One design of gear has to serve twice in a row in a toy's gearbox, between a 9-tooth motor pinion and a 40-tooth output gear. All teeth are module 0.3. The motor pinion has a profile shift of +0.4, the output gear -0.4.

Both copies run on fixed 1 mm steel pins. The distances are 5.55 mm from the motor to the first pin, 5.65 from there to the second, and 7.45 from the second to the output gear. The last two are set 0.05 close, to take up bearing play.

The output gear is 1.5 mm wide. It floats 0.3 mm along its axis with its shaft, and slides another 0.4 mm when its clutch slips. It must stay in mesh, clear of the larger teeth beside it. At that moment it carries 20 N mm. Between its end stops the slower copy has 3.6 mm, the faster 3.7. The faster one turns at 6,750 rpm. Quantity: 200,000 a year.

The distances settle the teeth: 5.55 mm with 9 teeth gives a wheel of 28, and 7.5 mm with 40 gives a pinion of 10. Both copies can then be identical.

Acetal runs on steel pins without much friction or wear, and both sets of teeth come out of one mould half. The bore is 1.1 mm, 0.1 over the pin.

A 10-tooth pinion would be undercut, so it gets a shift of +0.4 and the wheel -0.4. That leaves about 0.7 mm of material between bore and tooth roots. At 20 N mm on the output a pinion tooth takes 3.3 N over 1.5 mm, roughly 25 MPa at its root.

The wheel is 1 mm wide. The pinion is 2.4 long: 1.5 for the output gear, 0.4 for its slide, 0.3 for its float and 0.2 for the pinion's own end play. So the output gear can slide 0.4 mm and still mesh fully. Together they make 3.4 mm, with 0.2 to 0.3 of end play. The gate lies in a dimple 0.3 mm deep on the wheel's face, so its stub rubs on nothing.

CAD program (CadQuery, mm):

```python
"""Compound gear. The wheel stands on z = 0, the pinion hangs under it."""

import math
import cadquery as cq

DETENT_H = 0.4
CASE_T = 1.2
MODULE, SHIFT, BACKLASH = 0.3, 0.4, 0.06
WHEEL_TEETH = 28
PINION_TEETH = 10
FACE, PIN_GEAR_FACE, END_PLAY, SHAFT_FLOAT = 1, 1.5, 0.2, 0.3
GEAR_PIN_D = 1
DIMPLE_D, DIMPLE_H, COMPOUND_GATE = 1.3, 0.3, (1.5, 0)  # the gate lies sunk in a dimple
PAWL_H, PAWL_T = CASE_T + END_PLAY, 1.3
PIN_GEAR_H = PAWL_H + PAWL_T + SHAFT_FLOAT
SLOW_H = PIN_GEAR_H + PIN_GEAR_FACE + DETENT_H + SHAFT_FLOAT  # underside of the slower compound gear's wheel
PINION_L = SLOW_H - PIN_GEAR_H + END_PLAY


def polar(r, angle):
    return (r * math.cos(math.radians(angle)), r * math.sin(math.radians(angle)))


def tip_radius(teeth, shift):
    return MODULE * (teeth / 2 + 1 + shift - 0.1 * (shift > 0))


def gear_outline(teeth, shift):
    """Involute teeth of 20 degrees with round roots, one tooth on +x."""
    pressure, pitch = math.radians(20), MODULE * teeth / 2
    base, root, tip = pitch * math.cos(pressure), pitch - MODULE * (1.05 - shift), tip_radius(teeth, shift)
    involute = lambda a: math.tan(a) - a
    at_base = (MODULE * (math.pi / 2 + 2 * shift * math.tan(pressure)) - BACKLASH / 2) / (2 * pitch) + involute(pressure)
    half = lambda r: math.degrees(at_base - involute(math.acos(min(base / r, 1))))
    radii, step = [root + (tip - root) * k / 5 for k in range(6)], 360 / teeth
    outline = cq.Workplane("XY")
    for a in (step * k for k in range(teeth)):
        outline = (
            outline.spline([polar(r, a - half(r)) for r in radii])
            .threePointArc(polar(tip, a), polar(tip, a + half(tip)))
            .spline([polar(r, a + half(r)) for r in reversed(radii)])
            .threePointArc(polar(root - MODULE / 5, a + step / 2), polar(root, a + step - half(root)))
        )
    return outline.close()


wheel = gear_outline(WHEEL_TEETH, -SHIFT).extrude(FACE)
pinion = gear_outline(PINION_TEETH, SHIFT).extrude(-PINION_L)

result = (
    wheel.union(pinion)
    .faces(">Z")
    .workplane(origin=(0, 0, FACE))
    .hole(GEAR_PIN_D + 0.1)
    .moveTo(*COMPOUND_GATE)
    .circle(DIMPLE_D / 2)
    .cutBlind(-DIMPLE_H)
)
```
